A robot's encoders forget their count when the back-up cell dies. The cell and its small board must come out of the base without disturbing the plugs of the main harness, so they need a lid of their own.

Measured from the centre of the opening in the base's connector plate:

- opening 148 wide and 33 high; M4 threads in the plate 80 mm to each side;
- cell holder: foot 84 × 16, two M4 screws 72 apart through a 2 mm base;
- board: 56 × 30, with fixing holes on 48 × 22, held 5.2 mm off the metal;
- both go through the opening with the lid;
- a socket's housing begins 22.5 mm above the centre, and a screw head 23.7 below.

IP54 is wanted. 300 a year.

The two units have to share 148 mm. Side by side they take 84 + 56 = 140, so I put the cell 30 mm to one side of centre and the board 44 mm to the other. That leaves 4 mm between them and 2 at each end.

The lid is a laser-cut plate of DC01, 172 × 43 mm. It laps the opening by 12 mm at the ends, where the two M4 screws sit, and by 5 mm along the long edges. Half its height is 21.5 mm, 1 mm short of the socket above.

I take the 4.76 mm gauge so that the cell's screws can be tapped straight into the plate: the thread has nearly seven turns, and an M4 × 6 screw, which stays short of the outer face, takes 4 mm or nearly six of them. The board stands on four pressed standoffs in 4.2 mm holes. They are 10 mm long and flush with the lid's outer face, which leaves 10 − 4.76 = 5.24 mm under the board. The plate is painted. With only two screws, the seal along the long edges rests on the plate's stiffness and has to be tested.

The cell's two threads and the four bored standoffs go right through the lid, and left open they would miss IP54. I have all six closed from outside with neutral-curing silicone, after painting and with the cell's screws in, before the lid is fitted. Those screws end 4.76 − 4 = 0.76 mm below the outer face, which leaves the silicone a seat. The two threads must be closed again whenever the cell's screws have been out.

CAD program (build123d, mm):

```python
"""Battery hatch, as it stands on the robot: x points into the base, y along the lid and z up.

The centre of the opening lies at y = 34, z = 45, and the lid's inner face at x = -244.76.
"""

import math
from collections import namedtuple
from build123d import *

def grid(us, vs):
    return [(u, v) for u in us for v in vs]


def shifted(points, by):
    return [(u + by[0], v + by[1]) for u, v in points]


STOCK = 2.5  # on cast faces that are machined
LEAD_IN = 0.5
THICK = 4.76
PITCH = {3: 0.5, 4: 0.7, 5: 0.8, 6: 1, 8: 1.25, 10: 1.5, 12: 1.75, 16: 2, 20: 2.5}
CLEAR = {3: 3.4, 4: 4.5, 5: 5.5, 6: 6.6, 8: 9, 10: 11, 12: 13.5, 16: 18}
TAP_DRILL = {3: 2.5, 4: 3.3, 5: 4.2, 6: 5, 8: 6.8, 10: 8.5, 12: 10.2, 16: 14, 20: 17.5}
BOX_BACK = -240
WINDOW_MID = 68
BATTERY_BOARD = (56, 30)
STANDOFF_HOLE = 4.2


def rounded(corners):
    """The outline through corners (u, v) or (u, v, radius)."""
    points, ends = [complex(*c[:2]) for c in corners], []
    for k, (p, corner) in enumerate(zip(points, corners)):
        a, b = [(q - p) / abs(q - p) for q in (points[k - 1], points[(k + 1) % len(points)])]
        r, half = corner[2] if len(corner) > 2 else 0, math.acos(max(-1, (a / b).real)) / 2
        ends.append((p + a * r / math.tan(half), p + (a + b) / abs(a + b) * r * (1 / math.sin(half) - 1), p + b * r / math.tan(half)) if r else (p, None, p))
    return [piece for e, f in zip(ends, ends[1:] + ends[:1]) for piece in ([e] if e[1] is not None else []) + [(e[2], None, f[0])]]


def oblong(u0, u1, v0, v1, r=0):
    return rounded([(u0, v0, r), (u1, v0, r), (u1, v1, r), (u0, v1, r)])


def centred(wide, high, r=0, at=(0, 0)):
    return oblong(at[0] - wide / 2, at[0] + wide / 2, at[1] - high / 2, at[1] + high / 2, r)


def disc(d, at=(0, 0)):
    return [(complex(*at) + d / 2, complex(*at) - d / 2, complex(*at) + d / 2)]


ADD, CUT = Mode.ADD, Mode.SUBTRACT


def spot(axis, level, u=0, v=0):
    return Vector({"X": (level, u, v), "Y": (u, level, v), "Z": (u, v, level)}[axis[-1]])


def way(side):
    return spot(side, -1 if side[0] == "-" else 1)


def facing(side, level, u=0, v=0, turn=0):
    """The place whose z axis looks along a side."""
    return Plane(spot(side, level, u, v), x_dir=spot(side, 0, 1, 0), z_dir=way(side)).location * Location((0, 0, 0), (0, 0, turn))


def wire(axis, level, outline):
    at = lambda p: spot(axis, level, p.real, p.imag)
    if len(outline) == 1:
        start, far, _ = outline[0]
        return Wire([Edge.make_circle(abs(start - far) / 2, Plane(at((start + far) / 2), x_dir=spot(axis, 0, 1, 1), z_dir=way(axis)))])
    return Wire([Edge.make_line(at(a), at(b)) if m is None else Edge.make_three_point_arc(at(a), at(m), at(b)) for a, m, b in outline if abs(a - b) > 1e-6])


def prism(axis, outline, a, b, edge=0, holes=(), draft=0):
    """A sketch extruded from a to b, and narrowing that way by its draft; edge: the radius on both rims, or one for each."""
    face, along = Face(wire(axis, a, outline), [wire(axis, a, h) for h in holes]), spot(axis, b - a)
    solid = Solid.extrude_taper(face if face.normal_at().dot(along) > 0 else -face, along, draft) if draft else Solid.extrude(face, along)
    for level, r in zip((a, b), edge if isinstance(edge, tuple) else (edge, edge)):
        if r:
            solid = solid.fillet(r, [e for e in solid.edges() if all(abs((e @ t).dot(spot(axis, 1)) - level) < 1e-4 for t in (0, 0.5, 1))])
    return solid


def pad(axis, outline, a, b, edge=0, holes=(), mode=ADD, draft=0):
    add(prism(axis, outline, a, b, edge, holes, draft), mode=mode)


def round_solid(profile, place=Location()):
    """A profile of (radius, z) corners revolved about the z axis of a place."""
    return Solid.revolve(Face(wire("Y", 0, rounded(profile))), 360, Axis.Z).moved(place)


def spin(profile, place=Location(), mode=ADD):
    add(round_solid(profile, place), mode=mode)


Panel = namedtuple("Panel", "outline holes flaps", defaults=((), ()))
Sheet = namedtuple("Sheet", "thickness place panel drilled", defaults=((),))


def flap_root(f):
    return Location((*f.start, 0), (0, 0, math.degrees(math.atan2(f.end[1] - f.start[1], f.end[0] - f.start[0]))))


def panels(panel, t, place):
    solids = [prism("Z", panel.outline, 0, t, holes=panel.holes).moved(place)]
    for f in panel.flaps:
        root, centre = place * flap_root(f), t + f.radius if f.angle > 0 else -f.radius
        section = Face(wire("Y", 0, oblong(0, math.dist(f.start, f.end), 0, t)))
        solids.append(Solid.revolve(section, abs(f.angle), Axis((0, 0, centre), (f.angle, 0, 0))).moved(root))
        solids += panels(f.panel, t, root * Location((0, 0, centre), (f.angle, 0, 0)) * Location((0, 0, -centre)))
    return solids


def fold(sheet):
    add(panels(sheet.panel, sheet.thickness, sheet.place))
    machine(sheet.drilled)


def holes(d, points):
    return [disc(d, p) for p in points]


Flat = namedtuple("Flat", "name side level outline")  # faced; all that stands over it within the outline goes
Pocket = namedtuple("Pocket", "name side top floor outline")
Seat = namedtuple("Seat", "name side top floor d at cored fit", defaults=((0, 0), 0, False))  # a bore, opened from the diameter cored
Undercut = namedtuple("Undercut", "name side top floor outline through")  # a back face, reached through a bore on the axis
Drilled = namedtuple("Drilled", "name side top floor d points")
Sunk = namedtuple("Sunk", "name side top floor d points")  # counterbores and spot faces
Reamed = namedtuple("Reamed", "name side top floor d points")
Tapped = namedtuple("Tapped", "name side top floor d points")
FLAT_CLEARS, TAP_RUN_OUT, REAM_RUN_OUT, DRILL_TIP = 8, 2, 1, math.tan(math.radians(20))


def machine(features):
    """Cuts the features, one after another, from the part being built."""
    for f in features:
        up = -1 if f.side[0] == "-" else 1
        if isinstance(f, Flat):
            pad(f.side, f.outline, f.level, f.level + up * FLAT_CLEARS, mode=CUT)
            continue
        deep, over = abs(f.top - f.floor), STOCK + 1
        if isinstance(f, Pocket):
            pad(f.side, f.outline, f.floor, f.top + up * over, mode=CUT)
        elif isinstance(f, Undercut):
            pad(f.side, f.outline, f.top, f.floor, mode=CUT)
        elif isinstance(f, Seat):
            r, c = f.d / 2, LEAD_IN * f.fit
            spin([(0, -deep), (r, -deep), *([(r, -c), (r + c, 0), (r + c, over)] if c else [(r, over)]), (0, over)], facing(f.side, f.top, *f.at), CUT)
        else:
            r = f.d / 2
            if isinstance(f, Tapped):
                core, end = TAP_DRILL[f.d] / 2, deep + TAP_RUN_OUT * PITCH[f.d]
                bottom = [(0, -end - core * DRILL_TIP), (core, -end), (core, -deep), (r, -deep)]
            elif isinstance(f, Reamed):
                bottom = [(0, -deep - REAM_RUN_OUT - r * DRILL_TIP), (r, -deep - REAM_RUN_OUT)]
            else:
                bottom = [(0, -deep - r * DRILL_TIP * (not isinstance(f, Sunk))), (r, -deep)]
            add([round_solid([*bottom, (r, over), (0, over)], facing(f.side, f.top, *p)) for p in f.points], mode=CUT)


def flat_on(axis, level):
    """Where a panel lies: its outline in the axis's own pair of coordinates, its thickness toward +X, -Y or +Z."""
    return facing({"X": "+X", "Y": "-Y", "Z": "+Z"}[axis], level)


PLATE_X = BOX_BACK - THICK
HATCH = (172, 43)
HATCH_AT = (34, WINDOW_MID - 23)
HATCH_X = PLATE_X - THICK
HATCH_SCREWS = shifted(grid((-80, 80), [0]), HATCH_AT)
FEED_SOCKET, GAS_INLET, PACK_AT, BOARD_AT = grid((-101, -68, 4, 78), HATCH_AT[1:])
PACK_SCREWS = shifted([(-36, 0), (36, 0)], PACK_AT)


def board_holes(size, at=(0, 0)):
    return shifted(grid((4 - size[0] / 2, size[0] / 2 - 4), (4 - size[1] / 2, size[1] / 2 - 4)), at)


# The standoffs' bores and the battery threads go right through; silicone closes them from outside
BATTERY_HATCH = Sheet(THICK, flat_on("X", HATCH_X), Panel(centred(*HATCH, 5, HATCH_AT), holes(CLEAR[4], HATCH_SCREWS)),
                      [Drilled("standoff holes", "-X", HATCH_X, PLATE_X + 1, STANDOFF_HOLE, board_holes(BATTERY_BOARD, BOARD_AT)),
                       Tapped("battery threads", "-X", HATCH_X, PLATE_X + 1, 4, PACK_SCREWS)])
sheet = BATTERY_HATCH

with BuildPart() as piece:
    fold(sheet)

result = piece.part
```
